This plate grips the strap in a hand tensioner. It hangs under a holder that turns on a shaft. In mm from the shaft axis: x toward the tool's nose, z up, y outward from the middle of the holder's slot.

- Holder: seat at z −11.8, from x −2 to 8; slot along x, 8.3 wide, its edges at the seat chamfered 0.76, roof at z −1.7; cross hole for a 4 mm spring pin at x 3.5, z −8.2.
- Toothed base below: strap lies at z −16 between y −11.7 and 9.6. Beyond y 9.6 a rim at z −15.9 must stop the empty plate.
- Strap: 13 to 19 wide, 0.6 to 1.2 thick, pulled toward −x with up to 3.3 kN; friction on the base 0.3.
- Must tighten by itself from a friction of 0.35, and open at least 2 mm when the holder turns 35°.
- Replaceable when worn.
- 4,000 a year.

To tighten by itself, the plate must touch the strap ahead of the shaft and roll in as the strap pulls back. Its teeth lie on an arc of 17.4 mm radius, centred 5.2 mm ahead of the shaft and 1.5 mm above it. The wedge angle stays near 18° on every strap thickness, so friction of 0.33 is enough. A 35° turn lifts the teeth about 3 mm.

At 3.3 kN the plate presses with 3,300 / (0.325 + 0.3) = 5.3 kN, straight onto the holder's seat. The pin takes the smaller force along the slot. A lug 8 mm wide fills the slot and leaves 4 mm of steel from the pin hole to its top and ends, which helps it survive hardening.

The twelve teeth are sharp, about 1 mm apart, with their steep sides against the pull. At 24.5 mm wide, the plate covers the strap and reaches the rim. It is milled from O1 flat bar and hardened to 56 HRC.

CAD program (CadQuery, mm):

```python
"""Gripper plate."""

import math
import cadquery as cq


def polar(r, angle, centre=(0, 0)):
    return centre[0] + r * math.cos(math.radians(angle)), centre[1] + r * math.sin(math.radians(angle))


GRIPPER = (-49.5, 26.5)
PIN_D = 4  # nominal diameter: that of the drilled hole
PLUG_TOP = 10.6
LUG_W = 8
LUG_PIN = (3.5, -8.2)
LUG_FILLET = 0.76
LUG_EDGE = 1.5 * PIN_D
LUG_TOP, PLATE_X = LUG_PIN[1] + LUG_EDGE, (LUG_PIN[0] - LUG_EDGE, LUG_PIN[0] + LUG_EDGE)
PLATE_W, PLATE_TOP, CAM = 24.5, -11.8, (5.2, 1.5)  # CAM: centre of the arc
CAM_R = GRIPPER[1] + CAM[1] - PLUG_TOP
CAM_PITCH, CAM_TEETH, VEE, VEE_LEAN = 3.5, range(-7, 5), 60, 14  # degrees; the teeth are sharp and lean against the pull


def tooth_tip(k):
    return polar(CAM_R, k * CAM_PITCH - 90, CAM)


def groove_root(k):
    """The root of the V groove ahead of tooth k, whose flanks run out in two tips on the arc."""
    chord, face = 2 * CAM_R * math.sin(math.radians(CAM_PITCH / 2)), 90 + VEE_LEAN - VEE / 2
    flank = chord * math.sin(math.radians(face + VEE - (k + 0.5) * CAM_PITCH)) / math.sin(math.radians(VEE))
    return polar(flank, face, tooth_tip(k))


PLATE_SOLE = CAM[1] - CAM_R

# The toothed underside, from beyond the back of the plate to beyond its front
teeth = [point for k in (CAM_TEETH[0] - 1, *CAM_TEETH) for point in (tooth_tip(k), groove_root(k))]
teeth.append(tooth_tip(CAM_TEETH[-1] + 1))
below = PLATE_SOLE - 1
grooves = (
    cq.Workplane("XZ")
    .polyline([*teeth, (teeth[-1][0], below), (teeth[0][0], below)])
    .close()
    .extrude(PLATE_W, both=True)
)

back, front = PLATE_X
lug = cq.Workplane("XY", origin=(back, 0, PLATE_TOP)).box(
    front - back, LUG_W, LUG_TOP - PLATE_TOP, centered=(False, True, False)
)
pin_hole = cq.Workplane("XZ").moveTo(*LUG_PIN).circle(PIN_D / 2).extrude(PLATE_W / 2, both=True)

plate = (
    cq.Workplane("XY", origin=(back, 0, PLATE_SOLE - 0.2))
    .box(front - back, PLATE_W, PLATE_TOP - PLATE_SOLE + 0.2, centered=(False, True, False))
    .cut(grooves)
    .union(lug)
    .edges("|X")
    .edges(cq.selectors.BoxSelector((back, -LUG_W, PLATE_TOP - 0.1), (front, LUG_W, PLATE_TOP + 0.1)))
    .fillet(LUG_FILLET)
    .cut(pin_hole)
)

result = plate
```
